- One side of a fork in a small robot wrist. It holds the free end of the tilt axis.
- Datum: the tilt axis.
- Bearing: flanged ball bearing, 4 mm bore, 8 mm outside, 3 mm wide, with a flange 9.2 × 0.6 mm that lies against the fork's inner face.
- Behind the bearing, a 0.5 mm shim and an M4 button head (7.6 mm across, 2.2 mm high) turn with the axis. The head must not stand out of the cheek.
- Base leg: two M4 screws 35.5 mm behind the axis, 8 mm above and below it.
- Ahead of the axis, stay within 11.7 mm of it, as screw heads sweep past.
- Load: about 3 N across the bearing and 1.2 N along it, when the wrist is mounted on its side.
- Mechanism to stay visible; indoors; 1,000 units a year.

Thickness comes first. Past its flange the bearing takes 2.4 mm, the shim 0.5 and the screw head 2.2, which makes 5.1 mm. A 5.5 mm clear acrylic sheet sinks the head by 0.4 mm.

One straight bore serves both bearing and head. It is reamed to 7.98 mm, which leaves the 7.6 mm head 0.19 mm of room all round to turn in. The 0.02 mm press puts about 6 MPa round the seat (3,000 MPa × 0.0025 / 1.35), low enough for acrylic. The flange takes the push outwards along the axis, and the press alone holds the 1.2 N inwards. A 0.3 mm chamfer on the inner side leads the bearing in.

The outline is laser-cut, but the seat is drilled and reamed, because a laser's edge is too rough and tapered for a press fit. The 11 mm nose clears the passing screw heads by 0.7 mm, and the tail widens to 24 mm round the bolts.

CAD program (CadQuery, mm):

```python
"""Bearing cheek."""

from math import cos, radians, sin
import cadquery as cq

GRID = 8
M4_HOLE = 4.2
THICK = 5.5
LEAD_IN = 0.3  # chamfer at the bearing's seat
LEG_HOLES_Y = 14
TILT_Y = 49.5
CHEEK_L = 50
CHEEK_H = 24
CHEEK_R = 4
CHEEK_TAPER_L = 24
CHEEK_NOSE_R = 11  # about the tilt axis, so that the screw heads ahead of it sweep past
CHEEK_NOSE_ANGLE = 40
CHEEK_CORNER_R = 2
CHEEK_BOLT_X = LEG_HOLES_Y - TILT_Y
BEARING_D = 8
BEARING_SEAT_D = BEARING_D - 0.02  # a light press up to the flange: 6 MPa round the seat
CHEEK_HOLES = [(CHEEK_BOLT_X, -GRID), (CHEEK_BOLT_X, 0), (CHEEK_BOLT_X, GRID), (CHEEK_BOLT_X + GRID, 0)]


def polar(radius, angle):
    return (radius * cos(radians(angle)), radius * sin(radians(angle)))


def cheek_blank():
    rear = CHEEK_NOSE_R - CHEEK_L
    return (
        cq.Workplane("XY")
        .moveTo(rear, 0)
        .lineTo(rear, CHEEK_H / 2)
        .lineTo(CHEEK_NOSE_R - CHEEK_TAPER_L, CHEEK_H / 2)
        .tangentArcPoint(polar(CHEEK_NOSE_R, CHEEK_NOSE_ANGLE), relative=False)
        .threePointArc(polar(CHEEK_NOSE_R, CHEEK_NOSE_ANGLE / 2), (CHEEK_NOSE_R, 0))
        .close()
        .extrude(THICK)
        .mirror("XZ", union=True)
        .edges("|Z").edges("<X").fillet(CHEEK_R)
        .edges("|Z").edges(">X").fillet(CHEEK_CORNER_R)
    )


cheek = (
    cheek_blank()
    .faces(">Z").workplane(origin=(0, 0, THICK))
    .pushPoints(CHEEK_HOLES)
    .hole(M4_HOLE)
    .pushPoints([(0, 0)])
    .cskHole(BEARING_SEAT_D, BEARING_D + 2 * LEAD_IN, 90)  # seat for bearing MF84ZZ
)

result = cheek
```
